This part ties a 7.6 mm PUR-jacketed cable to its six-pole receptacle (9.9 × 6.9 mm) on an outdoor 12 V actuator, takes tugs and bending where the cable leaves, and seals to IP67 from −30 to 70 °C; 20,000 are needed a year. Measured forward from the outer face of the cover that is pushed over it and screwed to the housing, the cover has a 2 mm rear wall with an 11 mm hole, then a cavity that widens from 21.4 × 12.4 to 22 × 13 mm, and the receptacle starts at 23.4 mm. The housing's face lies at 25.5 mm, with a round-ended port of 18.2 × 9.8 mm, 4.5 mm deep, whose first 3.2 mm open to 21 × 12.6 mm for a rubber ring of 2 mm section and 18 × 9.6 mm bore.

The cable has to be held and sealed at once, so TPU is injection moulded over the jacket and the receptacle, which leaves no joint to assemble. The cover's hole snaps over the 12 mm tail onto an 11 mm neck. Inside the cover's wall sits a collar of 21.3 × 12.3 mm, too large for that hole, so a tug goes into the cover and not into the crimped contacts.

At the front a 21.7 × 12.7 mm flange meets the housing's face. The nose ahead of it is 18 × 9.6 mm, with 0.1 mm of play a side in the port. It squeezes the ring from 2 to 1.5 mm, or 25%, radially, so the seal does not depend on how tight the cover's screw is. A slide forms the nose, so no mould seam crosses the seal.

The 14.5 mm tail tapers from 12 to 10.5 mm. Three rows of 2 mm slots let it bend with the cable, over a 0.7 mm skin that keeps the jacket covered.

The part in CadQuery (millimetres):

```python
"""Strain relief. The cable's plug: it is moulded onto the jacket and round the receptacle, and so anchors and seals both.

Z runs forward from the cover's outer face. Y is up from the axis of the actuator's lead screw, so the plug's own axis lies at Y = 69.5.
"""

from math import radians, tan
import cadquery as cq

PLUG_W = 25
PLUG_H = 16
PLUG_Y = 69.5
POCKET_Z = 25.5
PLUG_WALL, PLUG_BACK, PLUG_COLLAR, BARREL_D = 1.5, 2, 3, 12
NOSE_W, NOSE_H, PORT_Z = 18, 9.6, 30  # the plug's nose in the housing's port
CONTACTS_W = 9.9
CONTACTS_H = 6.9
CONTACTS_Z = 23.4
CABLE_D, RELIEF_L, RELIEF_NECK = 7.6, 14.5, 11


def axis(z):
    return cq.Workplane("XY", origin=(0, PLUG_Y, z))


def pegs(d, z0, z1, draft=0):
    """Round bosses or holes, d across at z0, that narrow toward z1 by their draft."""
    if draft:
        length = abs(z1 - z0)
        cone = cq.Solid.makeCone(
            d / 2,
            d / 2 - length * tan(radians(draft)),
            length,
            cq.Vector(0, PLUG_Y, z0),
            cq.Vector(0, 0, 1 if z1 > z0 else -1),
        )
        return cq.Workplane(obj=cone)
    return axis(z0).circle(d / 2).extrude(z1 - z0)


def plug_section(inset, radius, z, height):
    return (
        axis(z)
        .rect(PLUG_W - 2 * inset, PLUG_H - 2 * inset)
        .extrude(height)
        .edges("|Z")
        .fillet(radius)
    )


relief = pegs(BARREL_D, 0, -RELIEF_L, 3).faces("<Z").edges().fillet(0.8)
for row in range(3):
    relief = relief.cut(axis(-4 - 4 * row).rarray(8, 8, 2, 2).rect(6, 6).extrude(2))

relief = (
    relief
    .union(pegs(CABLE_D + 1.4, 0, -RELIEF_L))  # a skin under the slots
    .union(pegs(RELIEF_NECK, 0, PLUG_BACK))
    .union(pegs(BARREL_D, PLUG_BACK, POCKET_Z))
    .union(plug_section(PLUG_WALL + 0.35, 1.5, PLUG_BACK, PLUG_COLLAR))  # it passes the cable's pull to the cover
    .union(plug_section(PLUG_WALL + 0.15, 1.5, POCKET_Z, -PLUG_COLLAR - 0.5))
    .union(axis(POCKET_Z).slot2D(NOSE_W, NOSE_H).extrude(PORT_Z - POCKET_Z))
    .cut(pegs(CABLE_D, -RELIEF_L, CONTACTS_Z))
    .cut(axis(CONTACTS_Z).rect(CONTACTS_W, CONTACTS_H).extrude(PORT_Z))
)

result = relief
```
